Two of these hang a jack's tilting cradle on its hinge pin, one at each side. Take the pin's axis as datum.

- Pin: 18 mm, zinc-plated. The hole is made before welding and must still take the pin afterwards.
- Cradle: a steel cross plate stands upright, its near face 15 mm in front of the axis. At the lug it spans from 7 to 29 mm above the axis. The lug is joined to this face.
- A fixed upright with a round end of 15 mm radius stands 0.5 mm from the lug's inner side.
- The base plate's top is 30 mm below the axis, and the cradle tilts from 4.6 degrees down to 26.5 up.
- Worst load, at 150% of rating and off centre: 8.4 kN down onto the pin from one lug.

Workshop use. 3,000 jacks a year need 6,000.

The load sits 15 mm from the face that holds the lug, so the lug is a short bracket, tall in the direction of the load. A flat plate on edge is right for that: S355, 6 mm, laser-cut, bevelled for its weld, deburred, welded to the cradle and powder-coated with it.

Its weakest section is where it meets the cross plate, 21 mm high. There 8,400 x 15 = 126 Nm on 441 mm³ gives 286 MPa, against a yield of 355. The pin's pressure in the hole is 78 MPa.

That counts on a weld as strong as the plate, and a square edge doesn't allow one. Fillets of 4 mm have throats of 2.8 mm, and the inner one must stop 5 mm above the cross plate's lower edge to clear the upright. Together they have a section of 283 mm³, so 126 Nm puts 445 MPa on them, against about 260 that a fillet in S355 may carry. The front edge therefore has a 40-degree bevel along the 21 mm joint, 5 mm deep from the outer face, and the weld must fuse through the full 6 mm. Inside, the lowest 5 mm of its root is dressed flush to clear the upright. The lugs are left and right, 3,000 of each. The program draws the right one, as seen facing the cross plate from the pin; the left one is its mirror image.

The lug is 30 mm wide about the hole, so its front edge just reaches the cross plate. It rises 28 mm above the axis, just under the plate's top there, and uses nearly all of the joint's height. The lower end is round, with a radius of 15 mm, so it stays 15 mm above the base plate at any tilt.

The hole is 18.3 mm, which leaves play for coating and weld distortion.

CAD program (FreeCAD, mm):

```python
"""Right pivot lug, about the pin's axis; the left one is its mirror image.
Drawn upside down: -Y is up on the jack, -X is toward the cross plate, +Z is outward."""

import FreeCAD as App
import Part
from FreeCAD import Vector

PLAY = 0.3  # of a pin in a welded lug
LUG_T = 6
LUG_W = 30
TILT_Z = 805
TILT_PIN_D = 18
LUG_TOP = 833
HEAD_LOW = 812  # the cross plate's lower edge, where the weld ends
BEVEL_DEPTH = 5  # from the outer face; leaves a nose of 1
BEVEL_BACK = 4.2  # 40 degrees

length = LUG_TOP - TILT_Z
hole = TILT_PIN_D + PLAY
t = LUG_T

joint_low = HEAD_LOW - TILT_Z

bevel = Part.Face(  # for a weld through the full thickness
    Part.makePolygon([
        Vector(-LUG_W / 2, -joint_low, t - BEVEL_DEPTH),
        Vector(-LUG_W / 2, -joint_low, t),
        Vector(BEVEL_BACK - LUG_W / 2, -joint_low, t),
        Vector(-LUG_W / 2, -joint_low, t - BEVEL_DEPTH),
    ])
).extrude(Vector(0, -(length - joint_low), 0))

sides = Part.makePolygon([
    Vector(-LUG_W / 2, 0, 0),
    Vector(-LUG_W / 2, -length, 0),
    Vector(LUG_W / 2, -length, 0),
    Vector(LUG_W / 2, 0, 0),
])
end = Part.Arc(
    Vector(LUG_W / 2, 0, 0), Vector(0, LUG_W / 2, 0), Vector(-LUG_W / 2, 0, 0)
).toShape()

result = (
    Part.Face(Part.Wire(sides.Edges + [end]))
    .extrude(Vector(0, 0, t))
    .cut(Part.makeCylinder(hole / 2, t))
    .cut(bevel)
)
Part.show(result)
```
